- One of two strips that carry the flight controller of a small quadcopter and keep motor vibration from its gyroscope.
- The rotors turn at up to 29,000 rpm, or about 480 Hz.
- Above: a circuit board 22 mm wide and 31 mm long, about 3 g, with bare solder joints. Components hang from its underside between the strips.
- Below: a flat plastic roof that ends 10.3 mm from the board's middle, measured along the board.
- The strips lie across the board, their centre lines 8.2 mm either side of its middle.
- Stops stand 11.3 mm to each side of the board's centre line.
- The strip must hold the board down by itself and insulate it.
- 20,000 a year.

Soft, insulating and self-holding points to foam sheet with adhesive on both faces. It is die cut, since the shape is flat and a simple steel-rule die does it.

The strip is 20 mm long, so it fits under the 22 mm board and stays 1.3 mm from the stops at each end. It is 3.5 mm wide. Centred at 8.2 mm, its outer edge lies at 9.95 mm, still on the roof, and its inner edge at 6.45 mm. That leaves 12.9 mm between the two strips for the components underneath.

The thickness of 1.5 mm holds those components off the roof and gives the foam some depth to work in. How much vibration it takes out depends on the foam grade and is to be tested at all rotor speeds up to 480 Hz. Near the frequency at which the board bounces on its strips, the foam magnifies vibration instead, and that may fall at a lower speed than the top one.

Corners of 1 mm radius are less likely to lift than sharp ones.

The model, in build123d:

```python
"""Foam pad. The origin is the middle of the strip's underside, not the board's middle; x runs across the board."""

from build123d import *

FOAM_PAD = (20, 3.5, 1.5)
FOAM_CORNER = 1
size = FOAM_PAD

with BuildPart() as pad:
    with BuildSketch():
        RectangleRounded(size[0], size[1], FOAM_CORNER)
    extrude(amount=size[2])

result = pad.part
```
